Close the side of an indoor robot's base, where a drive wheel turns behind an open frame. Visitors see this cover and may kick it.

Positions are from the drive axle (y, rearward positive) and the floor (z).
- The frame's outer face is flat and has a window, y ±88, z 74 to 244.
- M3 threads in the frame: (-83, 259), (99, 259), (-101, 59), (120, 59).
- In front, a trim strip ends at y = -110.8. Behind, a bumper can move in to y = 138.
- A laser scanner looks out above z = 270; keep 50 mm clear of the floor.
- The tyre's face lies 15 mm inside the frame's outer face. A 100 N push must not bring the cover near it.
- It comes off for service with a hand tool.
- Four a year, two on each robot, preferably one design for both sides.

A flat sheet does the job on both sides, since it can be fixed with either face outward. I cut it by laser from 5052, tumble it to break the edges and powder-coat it; four a year justify no tool.

The outline runs from y = -110 to 131 and z = 52 to 268. That leaves a 0.8 mm line to the trim strip, 7 mm to the moving bumper and 2 mm under the scanner's view.

Thickness follows from the kick. Taken as a 170 mm square plate resting on its edges, 2 mm of aluminium gives 0.1267 × 100 × 170² / (70,000 × 2³) = 0.65 mm under 100 N, far from the tyre.

Four 3.4 mm holes take M3 screws, and the corners have a 1 mm radius.

The part in build123d (millimetres):

```python
"""Side cover."""

from build123d import *

LEFT = (1, 0, 0)
CLEAR = {3: 3.4, 4: 4.5, 5: 5.5, 6: 6.6, 8: 9, 10: 10.5}
SKIN = 2
SKIRT_Z = 52
TOP_Z = 268
SIDE_COVER_Y = (-110, 131)
SIDE_SCREWS = [(-83, 259), (99, 259), (-101, 59), (120, 59)]


def circles(points, d):
    with Locations(*points):
        Circle(d / 2, mode=Mode.SUBTRACT)


def box(y0, y1, z0, z1):
    return [(y0, z0), (y1, z0), (y1, z1), (y0, z1)]


outline = box(*SIDE_COVER_Y, SKIRT_Z, TOP_Z)
holes = SIDE_SCREWS
d = 3

with BuildPart() as sheet:
    with BuildSketch(Plane.YZ) as flat:
        Polygon(*outline, align=None)
        fillet(flat.vertices(), 1)
        if holes:
            circles(holes, CLEAR[d])
    extrude(amount=SKIN, dir=LEFT)

result = sheet.part
```
